Outer skin of the wheel of a small robot that is thrown into buildings and steers by dragging its wheels sideways.

- Wheel size: 100 mm across and 30 mm wide. The next wheel's axle is 102 mm away, so nothing may grow past 101 mm.
- Rim: bead seats of 58.8 mm diameter. Flanges clamp the beads from outside at 10.5 mm either side of the middle plane and reach a radius of about 32.5 mm.
- A crushable foam ring, shaped to suit, fills the inside and presses the beads outward. It should get as much depth as possible.
- Ground: wet tile, concrete, rubble, driven in both directions.
- It must follow the foam when that is crushed by more than half, without tearing.
- 2,000 a year.

The foam does the cushioning, so the tyre only has to grip, resist cuts and stretch. Natural rubber tears least easily when it is folded hard, and it is pressed round a loose core that is stripped out while warm.

The wall is 1.5 mm nearly everywhere, also under the grooves, which leaves the foam the most depth. Eighteen lugs, about 8.4 mm wide and 3 mm high, stand 20° apart with gaps of similar width, so rubble finds an edge to bite and dirt falls out. They run straight across and grip alike in both directions. A notch in each end of a lug adds edges against sideways sliding and leaves a 9.6 mm bridge in the middle. As drawn, the wall is too thin in two places: 1.2 mm under the notches, whose floors lie 0.3 mm deeper than the grooves, and 1.25 mm in the rounded corners beside the rim's flanges. Before the mould is cut, the notch floors must rise to the grooves' 47 mm radius, and the hollow's corners there must go from 1.5 to 2.1 mm radius; both then have the full 1.5 mm. The shoulders have a 13 mm radius, so the tyre slides round in a turn without digging in.

The beads are flat, 2 mm thick and 17 mm apart, for clamping. The mould parts at the crown and leaves a ridge 0.1 mm high.

The part in FreeCAD (millimetres):

```python
"""Tyre."""

import math

import FreeCAD as App
import Part
from FreeCAD import Vector

TYRE_D, TYRE_W = 100, 30
SHOULDER_R, MOUTH_R = 13, 32.8
CROWN_SEAM = (0.4, 0.1)  # width and height of the fine ridge round the tread
LUGS, LUG_W, GROOVE_R, LUG_NOTCH_W, LUG_BRIDGE, LUG_BLEND = 18, 8.4, 47, 4.6, 9.6, 0.7
TYRE_WALL = 1.5
BEAD_T = 2
BEAD_GAP = 17
BEAD_R = 29.4

O, Z = Vector(0, 0, 0), Vector(0, 0, 1)


def outline(*corners):
    """A flat figure in XZ through (u, v) corners; a third number rounds that square corner."""
    points = [Vector(c[0], 0, c[1]) for c in corners]
    arcs, ends = [], []
    for i, (u, v, *radius) in enumerate(corners):
        corner = points[i]
        back = (points[i - 1] - corner).normalize()
        ahead = (points[(i + 1) % len(points)] - corner).normalize()
        size = radius[0] if radius else 0
        start, end = corner + back * size, corner + ahead * size
        middle = corner + (back + ahead) * (size * (1 - math.sqrt(0.5)))
        arcs.append([Part.Arc(start, middle, end).toShape()] if size else [])
        ends.append((start, end))
    edges = []
    for i, arc in enumerate(arcs):
        edges.append(Part.makeLine(ends[i - 1][1], ends[i][0]))
        edges.extend(arc)
    return Part.Face(Part.Wire(edges))


def tyre_room():
    """The section of the tyre's hollow, above the gap between the beads."""
    half, low, r = TYRE_W / 2 - TYRE_WALL, MOUTH_R + TYRE_WALL, TYRE_D / 2 - TYRE_WALL
    room = outline((low, -half, 1.5), (r, -half, SHOULDER_R - TYRE_WALL), (r, half, SHOULDER_R - TYRE_WALL), (low, half, 1.5))
    return room.common(outline((low - 3, -TYRE_W), (GROOVE_R - TYRE_WALL, -TYRE_W), (GROOVE_R - TYRE_WALL, TYRE_W), (low - 3, TYRE_W)))


def polar(radius, angle):
    """The point in XY at that radius and angle in degrees."""
    return Vector(radius * math.cos(math.radians(angle)), radius * math.sin(math.radians(angle)), 0)


def lug_ring(top, grow=0):
    """The tread seen along the axle, lugs up to radius top, grown all round by grow."""
    foot, tip = Vector(GROOVE_R - 1, LUG_W / 2 + 0.5, 0), Vector(r + 2, LUG_W / 2 - 0.3, 0)
    lean = math.degrees(math.atan2(tip.x - foot.x, foot.y - tip.y))  # normal of the lug's flank
    normal = polar(1, lean)
    reach = foot.dot(normal)
    root = lean - math.degrees(math.acos((reach + LUG_BLEND) / (GROOVE_R + LUG_BLEND)))
    crest = lean - math.degrees(math.acos(reach / top))
    blend, corner = polar(GROOVE_R + LUG_BLEND, root), polar(top, crest)

    # from the lug's top down to the groove
    flank = [Part.makeCircle(grow, corner, Z, crest, lean)] if grow else []
    flank.append(Part.makeLine(corner + normal * grow, blend - normal * (LUG_BLEND - grow)))
    flank.append(Part.makeCircle(LUG_BLEND - grow, blend, Z, root + 180, lean + 180))

    lug = [e.mirror(O, Vector(0, 1, 0)) for e in reversed(flank)]
    lug.append(Part.makeCircle(top + grow, O, Z, -crest, crest))
    lug.extend(flank)
    lug.append(Part.makeCircle(GROOVE_R + grow, O, Z, root, 360 / LUGS - root))
    return Part.Face(Part.Wire([e.rotated(O, Z, i * 360 / LUGS) for i in range(LUGS) for e in lug]))


(seam_w, seam_h), half, bead = CROWN_SEAM, TYRE_W / 2, BEAD_GAP / 2 + BEAD_T
r = TYRE_D / 2 - seam_h
side = [(BEAD_R, bead), (MOUTH_R, bead), (MOUTH_R, half, 3.6), (r, half, SHOULDER_R)]

# one in each end of each lug
floor, mouth = (GROOVE_R - 0.3, LUG_NOTCH_W / 2 - 0.3), (r + 1, LUG_NOTCH_W / 2 + 0.2)
corners = [(floor[0], -floor[1]), (mouth[0], -mouth[1]), mouth, floor]
points = [Vector(x, y, LUG_BRIDGE / 2) for x, y in corners]
notch = Part.Face(Part.makePolygon(points + points[:1])).extrude(Vector(0, 0, half))
notch = notch.makeFillet(LUG_BLEND, [e for e in notch.Edges if e.CenterOfMass.x < r and e.CenterOfMass.z < TYRE_W / 2])
pair = [notch, notch.mirror(O, Z)]
notches = [n.rotated(O, Z, i * 360 / LUGS) for i in range(LUGS) for n in pair]

section = outline(*side, *[(c[0], -c[1], *c[2:]) for c in reversed(side)])
section = section.cut(tyre_room())
low = MOUTH_R + TYRE_WALL
section = section.cut(outline((BEAD_R - 1, -BEAD_GAP / 2), (low + 1, -BEAD_GAP / 2), (low + 1, BEAD_GAP / 2), (BEAD_R - 1, BEAD_GAP / 2)))
tyre = section.Faces[0].revolve(O, Z, 360)

# grooves right across
tread = lug_ring(r + 1).extrude(Vector(0, 0, TYRE_W + 2)).translated(Vector(0, 0, -half - 1))
tyre = tyre.common(tread).cut(notches)

seam = lug_ring(r, seam_h).extrude(Vector(0, 0, seam_w)).translated(Vector(0, 0, -seam_w / 2))
seam = seam.cut(Part.makeCylinder(GROOVE_R - TYRE_WALL / 2, 2, Vector(0, 0, -1)))
tyre = tyre.fuse(seam).removeSplitter()

result = tyre
Part.show(result)
```
